We need a plate that carries all the electrical controls of a walking shop mannequin and closes the window in its steel post. The post face is 40 mm wide with 4 mm corner radii. The window is 26 x 188 mm, and M3 threads lie 103 mm above and below its middle.

From the bottom up it carries:
- a power inlet, 16 mm thread, nut 18 mm across flats
- a fuse holder, M12, head 15 mm
- a speed potentiometer, M7, with a locating tab 7.8 mm to one side, terminals 17.5 mm downward and a 15 mm knob
- a snap-in rocker switch for a 20 mm hole, bezel 23 mm
- a start button, 12 mm thread, bezel 14 mm
- a stop button, 16 mm thread, head 30 mm

The stop gets hit with the palm. Indoor use, 200 a year.

Everything here is a hole in a flat plate, so I laser-cut it from 2 mm DC01 and powder coat it black. No bend is needed.

The plate is 32 x 220 mm. That width stays on the flat of the post face, between its corner radii, and laps the window by 3 mm each side. The length leaves 16 mm beyond the window at each end for the M3 screws, in 3.4 mm holes 206 mm apart.

The six devices stand on the centre line at -78, -50, -16, 14, 42 and 75 mm from the middle. Between start bezel and stop head that leaves 33 - 7 - 15 = 11 mm, so a finger can press start beside the raised stop head. The fuse gets 34 mm to the knob because the potentiometer's terminals hang down behind the plate.

Thread holes are 0.2 to 0.3 mm over size. A 3 mm hole beside the knob takes the tab, so the potentiometer can't turn. The 20 mm switch hole leaves 6 mm of steel each side.

CAD program (build123d, mm):

```python
"""Switch panel."""

from build123d import *

CLEAR = {3: 3.4, 4: 4.5, 5: 5.5, 6: 6.6, 8: 9, 10: 11}
PANEL_W = 32
PANEL_H = 220
PANEL_T = 2
PANEL_SCREWS = 206
INLET_AT, FUSE_AT, KNOB_AT, SWITCH_AT, START_AT, STOP_AT = -78, -50, -16, 14, 42, 75  # up the panel
START_HOLE = 12.2
INLET_HOLE = 16.2
FUSE_HOLE = 12.2
SWITCH_HOLE = 20
STOP_HOLE = 16.2
KNOB_HOLE = 7.3
KNOB_TAB = 7.8
KNOB_TAB_HOLE = 3

with BuildPart() as panel:
    with BuildSketch():
        RectangleRounded(PANEL_W, PANEL_H, 3)
        with GridLocations(0, PANEL_SCREWS, 1, 2):
            Circle(CLEAR[3] / 2, mode=Mode.SUBTRACT)
        with Locations((KNOB_TAB, KNOB_AT)):
            Circle(KNOB_TAB_HOLE / 2, mode=Mode.SUBTRACT)
        for y, d in ((INLET_AT, INLET_HOLE), (FUSE_AT, FUSE_HOLE), (KNOB_AT, KNOB_HOLE), (SWITCH_AT, SWITCH_HOLE), (START_AT, START_HOLE), (STOP_AT, STOP_HOLE)):
            with Locations((0, y)):
                Circle(d / 2, mode=Mode.SUBTRACT)
    extrude(amount=PANEL_T)

result = panel.part
```
